A servo motor's plain 14 mm shaft slides into a hollow hub, and this part squeezes the hub onto it. Heights start at the shoulder below the hub's neck.
- Neck: 15.97 mm outside, 14.03 mm inside, 9.5 mm high, with one 2 mm slot toward +y, open at the top and 9 mm long.
- Torque to hold: 3.8 Nm in both directions, at up to 6,000 rpm, so balance matters.
- Tightened by a 3 mm key that comes in from -x, parallel to x, 4.75 mm above the shoulder and 11 mm from the axis, toward +y.
- Everything turns inside a 35 mm bore. The motor's pilot is 16 mm above the shoulder.
- Customers fit and remove motors themselves.
- 1,500 a year.

The part must close evenly on a thin neck and open again, so it is a slit ring with one screw across the slit. Tempered 42CrMo4 holds the thread of a class 12.9 M4 screw. At 4.5 Nm that pulls about 5,600 N, and 2 x 0.1 x 5,600 x 0.007 gives about 7.8 Nm of grip.

The ring is turned to 31.5 mm outside and 16 mm inside, and is as high as the neck. The 2 mm slit lines up with the hub's slot. The screw sits at the key's height and radius, with its thread on the +x side and its head on a flat seat on the -x side. The head swings to 33.2 mm and clears the bore.

Slit and screw seat take metal from one side. Three blind holes, 4.5 mm across and 7.5 mm deep, take metal from the other side to bring the balance back.

The part in CadQuery (millimetres):

```python
"""Clamp ring."""

from math import cos, radians, sin, tan
import cadquery as cq

EDGE, FINE_EDGE = 0.3, 0.1
M4_D, M4_CLEAR = 4, 4.5  # ISO 4762
HUB_NECK_D = 16
CLAMP_D, SLIT = 31.5, 2
CLAMP = 9.5
CLAMP_SCREW_R = 11
CLAMP_SEAT = 4.5
CLAMP_SEAT_D = 7.5
BALANCE_D, BALANCE_DEPTH, BALANCE_ANGLES = 4.5, 7.5, (256, 286, 316)  # holes that offset slit and screw seat


def polar(radius, angle):
    return radius * cos(angle), radius * sin(angle)


BALANCE_HOLES = [polar((CLAMP_D + HUB_NECK_D) / 4, radians(angle)) for angle in BALANCE_ANGLES]


def drill_point(diameter):
    """The length of a 140 degree point."""
    return diameter / 2 * tan(radians(20))


def drilled_hole(diameter, depth):
    """A hole up from z = 0."""
    corners = [(0, 0), (diameter / 2, 0), (diameter / 2, depth), (0, depth + drill_point(diameter))]
    return cq.Workplane("XZ").polyline(corners).close().revolve(360, (0, 0), (0, 1))


clamp = (
    cq.Workplane("XY")
    .circle(CLAMP_D / 2)
    .circle(HUB_NECK_D / 2)
    .extrude(CLAMP)
    .edges("%CIRCLE")
    .edges(cq.selectors.RadiusNthSelector(-1))
    .chamfer(EDGE)
    .edges("%CIRCLE")
    .edges(cq.selectors.RadiusNthSelector(0))
    .chamfer(FINE_EDGE)
)
clamp = clamp.cut(cq.Workplane("XY").box(SLIT, CLAMP_D, CLAMP, centered=(True, False, False)))

# Thread, clearance hole and seat of the clamp screw
for diameter, way in ((M4_D, 1), (M4_CLEAR, -1)):
    clamp = clamp.cut(
        cq.Workplane("YZ")
        .center(CLAMP_SCREW_R, CLAMP / 2)
        .circle(diameter / 2)
        .extrude(way * CLAMP_D / 2)
    )
clamp = clamp.cut(
    cq.Workplane("YZ")
    .workplane(offset=-CLAMP_SEAT)
    .center(CLAMP_D / 2, CLAMP / 2)
    .slot2D(CLAMP_D - 2 * CLAMP_SCREW_R + CLAMP_SEAT_D, CLAMP_SEAT_D)
    .extrude(-CLAMP_D / 2)
)

for x, y in BALANCE_HOLES:
    clamp = clamp.cut(drilled_hole(BALANCE_D, BALANCE_DEPTH).translate((x, y, 0)))

result = clamp
```
